Between a robot's force sensor and its gripper goes a coupling, which also passes on power and data. Origin: common axis on the sensor's face, z toward the gripper; millimetres.

Sensor: 31.5 mm recess; M6 threads on a 25 radius at 18°, 108°, 198° and 288°; a 6 mm dowel at 153° on the same radius, 6 high. Its lead comes up through the middle.

Gripper: seats at z 11 on a 71 mm spigot, below a shoulder 75 across at z 14. M5×35 screws at (±18, ±24) enter by 8. A 4 mm pin at (29, 0) enters by 4. Its board lies at z 12.9, and a contact block, 6 × 14 with pins 10.9 tall, must touch it from (−10.5, 0), located by two 2 mm pegs at y ±5.

A 4 mm cable in a 6 mm spring guard leaves at −28°.

Load: 5 kg, 155 from the sensor. Splashes; 2,000 a year.

Most of this part is round, so I turn it from 6061 bar and then mill and drill the rest; black anodising protects it.

A spigot of 31.46 mm centres it in the sensor. The dowel must then only set the angle, so it gets a radial slot 7 mm long and 6.04 mm wide; a round hole would fight the spigot. The slot is blind, 6.5 mm deep.

The M6 heads are sunk 6.5 mm, so that they stay below the gripper's seat, with 4.5 mm left under them. The M5 threads run through the full 11 mm. The load's moment is only 49 N × 0.155 m = 7.6 Nm.

A rim 2.8 mm high surrounds the gripper's spigot. It stops 0.2 mm short of the shoulder, so the gripper always seats on the flat face.

In the middle, a well 36 mm across has its floor at z 2, just where the contact pins need it. A 12 mm bore lets the sensor's lead through, and a 6 mm hole takes the cable and its guard.

The part in build123d (millimetres):

```python
"""Coupling."""

from math import cos, radians, sin
from build123d import *

PLAY = 0.02
CLEAR = {2: 2.4, 2.5: 2.9, 3: 3.4, 4: 4.5, 5: 5.5, 6: 6.6, 8: 8.5}
COUNTERBORE = {2.5: 5, 3: 6, 4: 8, 5: 9, 6: 11}
ISO_BOLT_R = 25
ISO_RECESS_R = 15.75
ISO_PIN_D = 6
COUPLING_H = 11
COUPLING_GRIP = 4.5
COUPLING_TURN, COUPLING_PIN_ANGLE = 18, 153  # of the ISO 9409-1-50-4-M6 pattern between sensor and coupling
PIN_SLOT_LENGTH, PIN_SLOT_DEPTH = 7, 6.5
INDEX_AT = (29, 0)
INDEX_D = 4
INDEX_OUT = 4
CABLE_ANGLE = -28
CABLE_Z = 5.5
SLEEVE_D = 6
CONTACT_AT = (-10.5, 0)
COUPLING_FLOOR = 2
COUPLING_ROOM_R = 18
COUPLING_BORE_R = 6
CONTACT_PEG_D, CONTACT_PEG_Y, CONTACT_PEG_LENGTH = 2, 5, 2
DRUM_R = 37.5
DRUM_SPIGOT_R = 35.5
DRUM_SPIGOT = 3
GRIPPER_BOLT = (18, 24)
DOWN = (Align.CENTER, Align.CENTER, Align.MAX)


def polar(radius, angle, centre=(0, 0)):
    return centre[0] + radius * cos(radians(angle)), centre[1] + radius * sin(radians(angle))


def at_height(points, z):
    return [(x, y, z) for x, y in points]


def half_section(*corners):
    """The section of a turned shape from corners (radius, z) or (radius, z, chamfer)."""
    points = []
    for before, here, after in zip(corners[-1:] + corners[:-1], corners, corners[1:] + corners[:1]):
        corner = Vector(here[:2])
        points += [corner + (Vector(p[:2]) - corner).normalized() * here[2] for p in (before, after)] if len(here) > 2 else [corner]
    return Plane.XZ * Face(Wire.make_polygon(points))


def hole(d, depth):
    Cylinder(d / 2, depth, align=DOWN, mode=Mode.SUBTRACT)


def coupling_bolts():
    return [polar(ISO_BOLT_R, COUPLING_TURN + angle) for angle in range(0, 360, 90)]


def coupling_pin():
    return polar(ISO_BOLT_R, COUPLING_PIN_ANGLE)


def coupling_pin_slot():
    """The spigot centres the coupling; the sensor's dowel only clocks it, in a blind slot that points at the axis"""
    with BuildSketch() as slot:
        with Locations(coupling_pin()):
            SlotOverall(PIN_SLOT_LENGTH, ISO_PIN_D + 2 * PLAY, rotation=COUPLING_PIN_ANGLE)
    return slot.sketch


def contact_pegs():
    return [(CONTACT_AT[0], CONTACT_AT[1] + y) for y in (-CONTACT_PEG_Y, CONTACT_PEG_Y)]


def gripper_bolts():
    return [(i * GRIPPER_BOLT[0], j * GRIPPER_BOLT[1]) for i in (1, -1) for j in (1, -1)]


top = COUPLING_H + DRUM_SPIGOT - 0.2
with BuildPart() as part:
    revolve(half_section((COUPLING_BORE_R, -3, 0.5), (ISO_RECESS_R - PLAY, -3, 0.5), (ISO_RECESS_R - PLAY, 0), (DRUM_R, 0, 0.5), (DRUM_R, top, 0.3), (DRUM_SPIGOT_R + 0.1, top, 0.3),
                         (DRUM_SPIGOT_R + 0.1, COUPLING_H), (COUPLING_ROOM_R, COUPLING_H, 0.5), (COUPLING_ROOM_R, COUPLING_FLOOR), (COUPLING_BORE_R, COUPLING_FLOOR, 0.5)), Axis.Z)
    with Locations(*at_height(coupling_bolts(), COUPLING_H)):
        hole(COUNTERBORE[6], COUPLING_H - COUPLING_GRIP)
        hole(CLEAR[6], COUPLING_H)
    with Locations(*at_height(gripper_bolts(), COUPLING_H)):
        hole(5, COUPLING_H)
    extrude(coupling_pin_slot(), PIN_SLOT_DEPTH, mode=Mode.SUBTRACT)
    with Locations((*INDEX_AT, COUPLING_H)):
        hole(INDEX_D + 0.1, INDEX_OUT + 1)
    with Locations(*at_height(contact_pegs(), COUPLING_FLOOR)):
        hole(CONTACT_PEG_D, CONTACT_PEG_LENGTH + 0.5)
    with Locations(Rot(0, 0, CABLE_ANGLE) * Pos(DRUM_R, 0, CABLE_Z) * Rot(0, 90, 0)):
        hole(SLEEVE_D, DRUM_R - COUPLING_ROOM_R + 1)

result = part.part
```
